- Carries 0.7 W from a chip to the metal housing of a cable plug, with no more than a 10 K drop.
- Chip face: 8 x 8 mm, flat. Facing it is a metal pedestal, also 8 x 8 mm, on the same centre.
- Measured from the chip's face, the pedestal stands at 1.15 mm on one side of the circuit card and at 1.3 mm on the other. One type of pad serves both.
- The tighter side must push harder, because that difference holds the card on its seats.
- Nominal squeeze lies between 10 and 25%.
- It should stay in place by itself while the housing is closed.
- The housing runs at 0 to 70 °C.
- Two a plug, 200,000 a year.

Two different gaps call for a soft pad thick enough to suit both. At 1.5 mm it is squeezed 23% in the 1.15 mm gap and 13% in the 1.3 mm gap, so the tighter side pushes harder, as asked.

The material is ceramic-filled silicone at 3 W/mK. Over the wider gap the drop is 0.7 x 0.0013 / (3 x 49e-6) = 6.2 K, even if the pad does not spread. Its own tack holds it during assembly.

The pad is 7 mm square, smaller than the chip, because squeezed silicone moves sideways. In the tight gap its volume covers 49 x 1.5 / 1.15 = 64 mm², just the chip's 8 x 8 mm.

It is die-cut from sheet, with 0.8 mm corner radii.

CAD program (CadQuery, mm):

```python
"""Thermal pad."""

import cadquery as cq

FILM_R = 0.8
PAD = 7.0
PAD_T = 1.5
width = PAD
length = PAD
thickness = PAD_T

result = (
    cq.Workplane("XY")
    .rect(width, length)
    .extrude(thickness)
    .edges("|Z")
    .fillet(FILM_R)
)
```
